This deck parts two powered drawers in a delivery robot and carries the upper one's drive. 1,500 a year, indoors. Datum: its upper face, midway between four uprights; the front is -y.

- Uprights: inner faces at x = ±150, centred on y = ±85, 20 mm wide, M4 threads 48 mm up.
- Room: a drawer slide starts 65 mm up. A bin passes 31 mm below. At the front the drip cover's edge is 32 mm up, and the upper drawer's rack passes 36 mm up at x = 70.
- Motor bracket: M4 at (66, -104) and (66, -74); it pushes with 65 N along y.
- Drip cover: M4 at x = ±128, y = -84 and 20.
- Lock: M3 at (94 ±16, 122 ±7). End switch: M3 at (106 ±15, -134).
- Circuit board: M3 on 90 x 70 about (-48, -20), 6 mm clear.
- Two upright light boards, 100 x 18, face forwards at x = ±86, 19 mm up, with their backs at y = -156 and holes 90 apart.
- A range sensor, 50 mm wide and 12 deep with screws 36 apart in its back, looks 35° down at the front middle. The middle of its front is at y = -176, 21 mm up.
- Cables need anchoring.

The deck gathers many small mounts, so I fold them all from one 2 mm galvanised sheet instead of adding brackets. It is laser-cut with all its holes and bent; nuts and standoffs are pressed in last.

The plate is 290 mm square, 5 mm short of the uprights on each side. Four 20 mm wide tabs rise to meet them and end 56 mm up, about 9 mm under the slide. Their screws pull sideways into the uprights, so the deck needs no ledge.

At the front, two 104 mm flanges carry the light boards. Between them a tab leans forward at the range sensor's angle, with a hole behind it for the plug.

Two millimetres hold four turns of thread at most, so motor bracket, cover, lock and switch get self-clinching nuts. Boards stand on 8 mm clinched standoffs; the sheet takes up 2 of these, which leaves 6 mm under the boards. Slotted bridges take the cable ties. The motor's 65 N is small for a sheet this wide.

The part in CadQuery (millimetres):

```python
"""Middle deck. z = 0 is its underside, 2 mm below the brief's datum; the heights in BODY_Z, BELT_Z and RANGER_LENS count from the robot's floor."""

import cadquery as cq

X, Y, Z = cq.Vector(1, 0, 0), cq.Vector(0, 1, 0), cq.Vector(0, 0, 1)
SIDES = (1, -1)  # the robot's left, then its right


def pair(x, y):
    return [(side * x, y) for side in SIDES]


def four(x, y, about=(0, 0)):
    return [(about[0] + side * x, about[1] + end * y) for side in SIDES for end in (-1, 1)]


CLEAR = {3: 3.4, 4: 4.5, 5: 5.5, 6: 6.6}  # ISO 273, medium
CLINCH = {3: 4.2, 4: 5.4, 5: 6.4}  # mounting holes of self-clinching nuts
BODY_Z = 358
BELT_Z = 647
RANGER = (50, 12, 12)
RANGER_LENS = (0, -176, 649)
RANGER_TILT = 35  # it finds a stair head 0.97 m ahead of the casters
RANGER_SEAT = (
    cq.Location(RANGER_LENS)
    * cq.Location((0, 0, 0), (1, 0, 0), RANGER_TILT)
    * cq.Location((0, RANGER[1], 0))
)
LIGHT_X, LIGHT_BOARD, LIGHT_HOLE_X = 86, (100, 18), 45
STANDOFF_D = 4.2
MID_T = 2
DRAWER_PITCH = 270
DECKS = [BODY_Z, BODY_Z + DRAWER_PITCH]
PROFILE = 20
UPRIGHT_X = 160
UPRIGHT_Y = 85
BAY_X, BAY_Y = UPRIGHT_X - PROFILE / 2, 150  # half the clear width between the uprights; where the end flanges stand
MID_SCREW_H = 48
PINION_Y = -129
GEARBOX_X = 52
BRACKET_FEET = [(14, 25), (14, 55)]
SWITCH = (106, -134)
SWITCH_EARS = pair(15, 0)
BAY_FLOOR_SCREWS = four(128, 52, (0, -32))
LOCK = (94, 122)
LOCK_EARS = four(16, 7)
DRAWER_BOARD_AT = (-48, -20)
DRAWER_BOARD_HOLES = four(45, 35)
DRAWER_TIE = (10, 62)
RISER_TIE = (-122, 62)
SWITCH_TIE = (112, -15)
BELT_TIE = (-45, -92)
BRANCH_TIE = (-18, 105)
RANGER_HOLES = pair(18, 0)


def around(spots, centres):
    return [(x + dx, y + dy) for x, y in centres for dx, dy in spots]


def bores(plane, spots, d, depth):
    """Round cutters from spots on plane, along its normal."""
    return cq.Workplane(plane).pushPoints(spots).circle(d / 2).extrude(depth)


def folded(plane, outline, t, width):
    """Sheet with one bend: outline[1] is the outer corner of its section, outline[4] the inner one."""
    sheet = cq.Workplane(plane).workplane(offset=-width / 2).polyline(outline).close().extrude(width)
    for corner, radius in ((outline[4], t), (outline[1], 2 * t)):
        middle = plane.toWorldCoords(corner).toTuple()
        sheet = sheet.edges(cq.selectors.NearestToPointSelector(middle)).fillet(radius)
    return sheet


def flange(out, reach, along, width, height, t):
    """A flange on a plate. Its outer face stands reach along out."""
    across = cq.Vector(abs(out.y), abs(out.x), 0)
    plane = cq.Plane(across * along, out, out.cross(Z))
    start = reach - 5 * t
    outline = [(start, 0), (reach, 0), (reach, height), (reach - t, height), (reach - t, t), (start, t)]
    return folded(plane, outline, t, width)


def sensor_tab(back, start_y, size, screws_at, t):
    """A tab that leans forward from a plate's front edge, behind a sensor whose back stands at the place back; size is its width, and its height over that place."""
    way = back.yDir
    front = back.toWorldCoords((0, 0, size[1]))
    rear = back.toWorldCoords((0, t, size[1]))
    lean = way.z / way.y
    outline = [
        (start_y, 0),
        (front.y + front.z * lean, 0),
        (front.y, front.z),
        (rear.y, rear.z),
        (rear.y + (rear.z - t) * lean, t),
        (start_y, t),
    ]
    face = cq.Plane(back.origin, back.xDir, way)
    return (
        folded(cq.Plane.named("YZ"), outline, t, size[0])
        .cut(bores(face, screws_at, CLEAR[3], t))
        .cut(bores(face, [(0, 0)], 13, t))
    )


t, belt = MID_T, BELT_Z - DECKS[1] + MID_T
back = cq.Plane(cq.Location((0, 0, MID_T - DECKS[1])) * RANGER_SEAT)

# Holes for the drawer's motor bracket, lock, end switch and board, and for the drip cover
clinch_4 = around(BRACKET_FEET, [(GEARBOX_X, PINION_Y)]) + BAY_FLOOR_SCREWS
clinch_3 = around(SWITCH_EARS, [SWITCH]) + around(LOCK_EARS, [LOCK])
standoffs = around(DRAWER_BOARD_HOLES, [DRAWER_BOARD_AT])

# Two slots with a bridge between them, for a cable tie round a bundle that runs along x or y
ties_x = around([(0, -4.5), (0, 4.5)], [DRAWER_TIE, RISER_TIE])
ties_y = around([(-4.5, 0), (4.5, 0)], [SWITCH_TIE, BELT_TIE, BRANCH_TIE])

deck = (
    cq.Workplane("XY")
    .rect(2 * BAY_X - 10, 2 * BAY_Y - 10)
    .extrude(t)
    .edges("|Z")
    .fillet(4)
    .cut(
        cq.Workplane("XY", origin=(0, 5.5 - BAY_Y, 0))
        .rect(RANGER[0] + 4 * t, 11)
        .extrude(t)
    )
    .cut(bores(cq.Plane.XY(), clinch_4, CLINCH[4], t))
    .cut(bores(cq.Plane.XY(), clinch_3, CLINCH[3], t))
    .cut(bores(cq.Plane.XY(), standoffs, STANDOFF_D, t))
    .cut(cq.Workplane("XY").pushPoints(ties_x).slot2D(9, 4).extrude(t))
    .cut(cq.Workplane("XY").pushPoints(ties_y).slot2D(9, 4, 90).extrude(t))
)

for side in SIDES:
    out = X * side
    wall = cq.Plane(out * BAY_X, Y, -out)
    height = t + MID_SCREW_H
    for y in (-UPRIGHT_Y, UPRIGHT_Y):
        deck = deck.union(flange(out, BAY_X, y, PROFILE, height + 8, t))
        spot = wall.toLocalCoords(cq.Vector(side * BAY_X, y, height))
        deck = deck.cut(bores(wall, [(spot.x, spot.y)], CLEAR[4], t))

deck = deck.union(sensor_tab(back, 15 - BAY_Y, (RANGER[0], 10), RANGER_HOLES, t))

for side in SIDES:
    deck = deck.union(flange(-Y, BAY_Y, side * LIGHT_X, LIGHT_BOARD[0] + 4, belt + 12, t))
front = cq.Plane((0, -BAY_Y, belt), (1, 0, 0), (0, 1, 0))
lights = pair(LIGHT_X, 0)
for spots, d in ((around(pair(LIGHT_HOLE_X, 0), lights), STANDOFF_D), (lights, 14)):
    deck = deck.cut(bores(front, spots, d, t))

result = deck
```
